- Holds a flexible LED strip, 10 mm high and 2.5 mm thick, 24 V and 10 W, so that it lights a translucent ring all round a robot's body.
- Datum: body axis, at the top face of the deck below.
- The ring's inside radius is 250 mm; it spans heights 17 to 44 mm.
- Six pillars, 12 mm across, stand on a 208 mm radius at 0, 45, 135, 180, 225 and 315°. Each has an M3 thread facing outward at height 20 mm.
- Radar sensors look outward from height 50 mm upward, and metal must not stand in front of them.
- The part goes on from above, before the outer cover. Indoors, dry. 200 a year.

The six pillars already describe a circle of 214 mm outside radius, so the simplest carrier is a strip wrapped round them. I cut it from 1 mm aluminium by laser, with its holes, and roll it. Aluminium spreads the strip's 10 W along the band, and the long smooth face suits an adhesive-backed strip.

It is 28 mm high and sits from 14 to 42 mm above the deck, which leaves 8 mm below the radars. The six 3.4 mm holes lie only 6 mm above the lower edge. That keeps the screw heads under the LED strip, which then runs past them without a break.

The ends don't meet: 0.2 degrees are left open, about 0.7 mm, so rolling errors close up there when the screws draw the band against the pillars. The joint is at the front, between two pillars.

The part in build123d (millimetres):

```python
"""LED band.

The origin is on the body axis at the band's lower edge, 14 above the deck, and +x points to the robot's front, which is 90 degrees in the pillars' angles.
LED_BAND_Z and LED_SCREW_Z are heights above the floor, where the deck's top face is at 1028."""

import math
from build123d import *

def around(r, angles):
    """Points on a circle."""
    return [(r * math.cos(math.radians(a)), r * math.sin(math.radians(a))) for a in angles]


CLEAR = {3: 3.4, 4: 4.5, 5: 5.5, 6: 6.6, 8: 9}
BAND_ARC = 359.8
PILLAR_R = 208
PILLAR_ANGLES = (0, 45, 135, 180, 225, 315)
PILLAR_D = 12
LED_BAND_Z = 1042
LED_BAND_H = 28
LED_BAND_T = 1
LED_SCREW_Z = 1048
DOWN = (Align.CENTER, Align.CENTER, Align.MAX)


def holes(d, spots, face=Plane.XY, depth=None):
    """Holes in the piece being built, at spots on that face: right through, or blind to depth."""
    with Locations(face), Locations(*spots):
        if depth:
            Cylinder(d / 2, depth, align=DOWN, mode=Mode.SUBTRACT)
        else:
            Hole(d / 2)


def half_section(outline):
    """The (radius, z) outline of a round piece, ready to revolve."""
    with BuildSketch(Plane.XZ) as section:
        Polygon(*outline, align=None)
    return section.sketch


def band(r, t, height, arc):
    """A strip rolled to the inside radius r, from +x round through arc."""
    with BuildPart() as strip:
        revolve(half_section([(r, 0), (r + t, 0), (r + t, height), (r, height)]), Axis.Z, arc)
    return strip.part


def facing(direction, origin):
    """An upright plane that looks along the level direction; its y is the height."""
    return Plane(origin, x_dir=Vector(0, 0, 1).cross(Vector(direction)), z_dir=direction)


def led_band_angles():
    """Where the pillars lie along the band, whose seam is at the front."""
    return [(a - 90) % 360 for a in PILLAR_ANGLES]


r = PILLAR_R + PILLAR_D / 2
with BuildPart() as carrier:
    add(band(r, LED_BAND_T, LED_BAND_H, BAND_ARC))
    for x, y in around(r + 2 * LED_BAND_T, led_band_angles()):
        holes(CLEAR[3], [(0, LED_SCREW_Z - LED_BAND_Z)], facing((x, y, 0), (x, y, 0)), 4 * LED_BAND_T)

result = carrier.part
```
